- Long edge board of one sliding half of a table top. 4,000 a year; outdoors.
- Datum: top face, joint end, x toward the table's end, y outward.
- Inner edge y = -50: end rail tenon 70 x 8 x 25 at x = 550, 12.5 deep; batten tenon 30 x 6 x 18 at x = 50, 18 deep.
- It rides on a fixed strip, y = -6 to 24, whose top is 18 below the datum. Shut, the strip spans x = 12.5 to 577.5; the half then slides 262.5 outward. The frame is 26 below the datum.
- Runner below, held by 3.5 mm screws entering 20 mm at x = 35, 130, 225, y = -17.
- An 8 x 40 pin stands 14 proud of the joint end, at y = -28, 12.5 deep.
- Latch: 3 x 16 screws from below at x = 15 and 29, y = 38.
- Room: x to 670, y to 90.
- Load: 200 N down at x = 550, fully open.

Fully open, the strip ends at x = 315, so the load bends the stile with 200 x 235 = 47,000 Nmm. I use oiled acacia, 600 x 100 x 25 mm. Less its groove it has about 8,100 mm³ of section modulus, which gives 5.8 MPa.

The groove is 7 mm deep, so the stile rides 1 mm clear of the frame. It is 33 mm wide: 1 mm of play outside the strip and 2 mm inside, for damp weather. It stops at x = 579.5, 2 mm past the strip, which centres the shut half and hides the groove from the end.

Both mortises are round-ended and 1 mm deeper than their tenons. The rail's ends 16 mm short of the groove. The inner edge stays sharp, so rail and stile meet flush; the other edges are eased to 1.5 mm.

The pin is glued in an 8.1 mm bore, 27 mm deep. Pilots for runner and latch are drilled from below, and none reaches the top face.

The model, in OpenSCAD:

```openscad
// Latch stile. z = 0 is the middle of its thickness, 12.5 below the datum's top face.

$fn = 96;
eps = 0.01;

LENGTH = 1200;
DEPTH = 520;
HEIGHT = 760;
STROKE = 262.5;  // of each half: 1725 long when open
EASE = 1.5;  // radius on the edges of the wood
FIT = 0.2;  // mortise over tenon
ROOM = 1;  // room under the end of a tenon, dowel or screw
TOP_RAIL_TENON = [70, 8, 25];
BATTEN_TENON = [30, 6, 18];
GLUE_HOLE = 8.1;
PIN_L = 40;
PIN_OUT = 14;
PIN_BORE = PIN_L - PIN_OUT + ROOM;
PILOT = 2.5;
LONG_SCREW = 45;
LATCH_SCREW = 16;
LATCH_PILOT = 2;
SLAT_T = 15;
TOP_T = 25;
STILE_W = 100;
TOP_RAIL_W = 100;
HALF = LENGTH / 2;
UNDER = HEIGHT - TOP_T;
STILE_Y = (DEPTH - STILE_W) / 2;
TOP_RAIL_X = HALF - TOP_RAIL_W / 2;
TOP_BATTEN_X = 50;
PIN_Y = 182;
BATTEN_MORTISE_Z = TOP_T / 2 - SLAT_T - BATTEN_TENON[1] / 2;  // its tenon is flush with the batten's top
FRAME_L = 1155;
LEG_W = 60;
FRAME_H = UNDER - 1;  // the top rides on its guide rails, clear of the frame
SPAN = FRAME_L - 2 * LEG_W;
GUIDE_W = 30;
GUIDE_T = 8;
GUIDE_Y = 219;
GUIDE_TOP = FRAME_H + GUIDE_T;
PLAY = 1;
SWELL = 1;
GROOVE_L = FRAME_L / 2 + 2 * PLAY;  // its end centres the shut top
GROOVE_W = GUIDE_W + 2 * PLAY + SWELL;
GROOVE_H = GUIDE_TOP - UNDER;
GROOVE_Y = GUIDE_Y - SWELL / 2;
GROOVE_R = 3;
RUNNER_L = 250;
RUNNER_H = 25;
RUNNER_X = SPAN / 2 - STROKE - RUNNER_L / 2;
RUNNER_SCREW_XS = [-95, 0, 95];
RUNNER_SCREW_Y = 193;
LATCH_X = 7;
LATCH_Y = 248;
BASE_SCREW_XS = [-8, -22];
LATCH_PILOTS = [for (x = BASE_SCREW_XS) [LATCH_X - x, LATCH_Y - STILE_Y]];  // the halves are alike: the pilots at the back stay empty

// Length, width and depth; the round ends clear the tenon's corners by 0.2 to 0.3 mm.
function mortise_for(tenon) = [tenon[0] + tenon[1] - 1, tenon[1] + FIT, tenon[2] + ROOM];

// Round-ended slot along x, to be cut from the face that looks toward -y.
module slot(size, point) {
    translate(point)
        rotate([-90, 0, 0])
            translate([0, 0, -eps])
                linear_extrude(size[2] + eps)
                    hull()
                        for (s = [-1, 1])
                            translate([s * (size[0] - size[1]) / 2, 0])
                                circle(d = size[1]);
}

// Hole up from the underside.
module pilot_hole(point, d, depth) {
    translate([point[0], point[1], -TOP_T / 2 - eps])
        cylinder(d = d, h = depth + eps);
}

// Rod along y with a domed far end: one eased edge of the blank.
module eased_edge() {
    rotate([-90, 0, 0])
        rotate_extrude()
            intersection() {
                square([EASE, STILE_W]);
                hull() {
                    square([EASE, STILE_W - EASE]);
                    translate([0, STILE_W - EASE]) circle(EASE);
                }
            }
}

// All edges are eased but those of the inner face, at -y.
module blank() {
    hull()
        for (x = [EASE, HALF - EASE], z = [-1, 1])
            translate([x, -STILE_W / 2, z * (TOP_T / 2 - EASE)])
                eased_edge();
}

module groove() {
    translate([0, GROOVE_Y - STILE_Y, -TOP_T / 2 - eps])
        linear_extrude(GROOVE_H + eps)
            offset(r = GROOVE_R)
                offset(delta = -GROOVE_R)
                    square([2 * GROOVE_L, GROOVE_W], center = true);
}

// From the centre joint along x; its outer edge lies toward +y.
module stile(pilots) {
    difference() {
        blank();
        slot(mortise_for(TOP_RAIL_TENON), [TOP_RAIL_X, -STILE_W / 2, 0]);
        slot(mortise_for(BATTEN_TENON), [TOP_BATTEN_X, -STILE_W / 2, BATTEN_MORTISE_Z]);
        groove();
        for (x = RUNNER_SCREW_XS)
            pilot_hole([RUNNER_X + x, RUNNER_SCREW_Y - STILE_Y], PILOT, LONG_SCREW - RUNNER_H + ROOM);
        for (p = pilots)
            pilot_hole(p, LATCH_PILOT, LATCH_SCREW);
    }
}

module pin_hole() {
    translate([-eps, PIN_Y - STILE_Y, 0])
        rotate([0, 90, 0])
            cylinder(d = GLUE_HOLE, h = PIN_BORE + eps);
}

difference() {
    stile(LATCH_PILOTS);
    pin_hole();
}
```
